On the back of a robot's base sits the housing where the cabinet's cables arrive; 300 a year are needed, sealed to IP54. It bolts to a milled pad, 180 mm high and 120 wide. From the pad's centre, six M5 threads lie 47 mm to either side, at heights −75, 0 and +75, round a cable window 110 high and 64 wide. The robot's foot is 113 mm below the centre, and its turning collar 120 mm above. A 10 mm plate, 213 mm high and 201 wide, closes the outside. Its M4 screws are at heights ±99 (93 mm to each side), at 0 (94 mm to each side) and at ±100 on the centre line. A circuit board reaches 21.6 mm in behind the plate, and leads need 15 mm more.

Board and leads need 36.6 mm behind the plate. A 44 mm deep box with an 8 mm back wall, plus 1.7 mm of squeezed gasket, gives 37.7 mm.

I sand cast it in A356. As an open tray it draws from the mould without a core, and the bosses for the plate's eight M4 threads come with it. Outside it is about 215 × 203 mm, which clears both foot and collar. The side walls run from about 7 mm at the back to 5 mm at the rim, which gives the draft. The back and the rim are faced, with 2 mm of stock on each.

The back wall has the 110 × 64 mm window and six Ø5.5 holes, spot-faced to 6 mm. A groove 6 mm wide and 1.7 mm deep runs outside window and screws, and stays on the pad. A 2 mm gasket in it is squeezed to the groove's depth, while box and pad meet metal to metal. Paint covers the rest.

The model, in build123d:

```python
"""Connector box. The pad's centre is the origin, x points up, and z points out from the pad. BOX_FRONT is the thickness of the back wall."""

import math
from dataclasses import dataclass
from functools import cache
from build123d import *

DRAFT = math.tan(math.radians(1.1))  # of cast walls
STOCK = 2  # on cast faces that are machined
SQUEEZED = 1.7
PITCH = {2: 0.4, 3: 0.5, 4: 0.7, 5: 0.8, 6: 1, 8: 1.25}
CLEARANCE = {2: 2.4, 3: 3.4, 4: 4.5, 5: 5.5, 6: 6.6, 8: 9}
UP = (Align.CENTER, Align.CENTER, Align.MIN)


def both(*points):
    """Points and their mirror images in the x axis."""
    return [(x, side * y) for x, y in points for side in ((1, -1) if y else (1,))]


def level(z, way=1):
    return Plane((0, 0, z), x_dir=(1, 0, 0), z_dir=(0, 0, way))


@dataclass
class Holes:
    """Like holes below a plane. kind: drill, tap (depth is the thread's), ream, bore (a fit), flat (a flat floor) or notch (in an edge).
    above: how far the cut reaches over the plane. cored: the diameter that is open before the cut."""
    kind: str; plane: Plane; points: list; d: float; depth: float; above: float = 0; lead: float = 0; cored: float = 0

    @property
    def drill_d(self):
        return {"tap": self.d - PITCH.get(self.d, 0), "ream": self.d - 0.2}.get(self.kind, self.d)

    @property
    def drill_depth(self):
        return self.depth + {"tap": 2 * PITCH.get(self.d, 0), "ream": 1}.get(self.kind, 0)

    def places(self, lift=0):
        return [self.plane.location * Pos(x, y, lift) for x, y in self.points]

    def cutters(self):
        r, core, top = self.d / 2, self.drill_d / 2, self.above
        outline = [(0, top), *([(r + self.lead, top), (r, top - self.lead)] if self.lead else [(r, top)]), (r, -self.depth)]
        if self.kind in ("tap", "ream"):
            outline += [(core, -self.depth), (core, -self.drill_depth)]
        point = 0 if self.kind in ("bore", "flat", "notch") else core * math.tan(math.radians(31))
        tool = spun([*outline, (0, -self.drill_depth - point)])
        return [place * tool for place in self.places()]


def drill(holes):
    """Cuts a table of holes out of the part that is being built."""
    for group in holes.values():
        add(group.cutters(), mode=Mode.SUBTRACT)


def spun(outline, plane=Plane.XY, rounds=()):
    """A body of revolution about a plane's normal, from (radius, height) corners; rounds: (corner's number, radius)."""
    with BuildPart() as body:
        with BuildSketch(Plane.XZ) as half:
            with BuildLine():
                Polyline(*outline, close=True)
            make_face()
            for corner, radius in rounds:
                fillet(half.vertices().sort_by_distance((*outline[corner], 0))[0], radius)
        revolve(axis=Axis.Z)
    return body.part if plane is Plane.XY else plane * body.part


def drafted(outline, plane, *levels):
    """A body through (height, inset) levels of one outline."""
    return Solid.make_loft([(plane.offset(height) * outline(inset).face()).outer_wire() for height, inset in levels], ruled=True)


def oblong(x0, x1, half, radius, y=0):
    """The outline of a rounded rectangle, as a function of its inset."""
    def outline(inset):
        with BuildSketch() as shape:
            with Locations(((x0 + x1) / 2, y)):
                RectangleRounded(x1 - x0 - 2 * inset, 2 * (half - inset), max(radius - inset, 1))
        return shape.sketch
    return outline


def eased(body, plane, radius, *heights):
    """The body with its edges at these heights over the plane rounded."""
    flat = lambda edge, h: all(abs(plane.to_local_coords(edge @ t).Z - h) < 1e-3 for t in (0, 0.4, 1))
    return body.fillet(radius, [edge for edge in body.edges() if any(flat(edge, h) for h in heights)])


def boss(plane, point, radius, low, high):
    """A cast boss with this radius at its top."""
    return plane * Pos(*point, low) * Solid.make_cone(radius + (high - low) * 1.5 * DRAFT, radius, high - low)


BOX_WINDOW, BOX_SCREWS = oblong(-55, 55, 32, 10), both((-75, 47), (0, 47), (75, 47))
BOX_H, BOX_W, BOX_D, BOX_WALL, BOX_CORNER_R = 214, 202, 44, 5, 8
box_outline = oblong(-BOX_H / 2, BOX_H / 2, BOX_W / 2, BOX_CORNER_R)
PANEL_SCREWS = both((-99, 93), (0, 94), (99, 93), (-100, 0), (100, 0))
BOX_FRONT = 8
BOX_SEAL = oblong(-84, 84, 55, 9)
BOX_GROOVE = 6
BOX_HOLES = {
    "base screws": Holes("drill", level(0, -1), BOX_SCREWS, CLEARANCE[5], BOX_FRONT + 1),
    "screw seats": Holes("flat", level(BOX_FRONT - STOCK), BOX_SCREWS, 12, 0, STOCK + 1),
    "panel screws": Holes("tap", level(BOX_D), PANEL_SCREWS, 4, 10)}


@cache
def box_casting():
    top = BOX_D + STOCK
    with BuildPart() as box:
        add(drafted(box_outline, Plane.XY, (-STOCK, -top * DRAFT / 2), (top, top * DRAFT / 2)))
        add(eased(drafted(box_outline, Plane.XY, (BOX_FRONT, BOX_WALL + 2), (top, BOX_WALL + 0.6)), Plane.XY, 0.9, BOX_FRONT), mode=Mode.SUBTRACT)
        add([boss(Plane.XY, at, 5, BOX_FRONT - 1, top) for at in PANEL_SCREWS])
        add(drafted(BOX_WINDOW, Plane.XY, (-STOCK, 0.3), (BOX_FRONT, 0)), mode=Mode.SUBTRACT)
    return box.part


def box_frame(width):
    with BuildSketch() as frame:
        add(BOX_SEAL(-width / 2))
        add(BOX_SEAL(width / 2), mode=Mode.SUBTRACT)
    return frame.sketch


@cache
def make_connector_box():
    with BuildPart() as box:
        add(box_casting())
        Box(2 * BOX_H, 2 * BOX_W, BOX_D, align=UP, mode=Mode.INTERSECT)
        extrude(box_frame(BOX_GROOVE), SQUEEZED, dir=(0, 0, 1), mode=Mode.SUBTRACT)
        drill(BOX_HOLES)
    return box.part


result = make_connector_box()
```
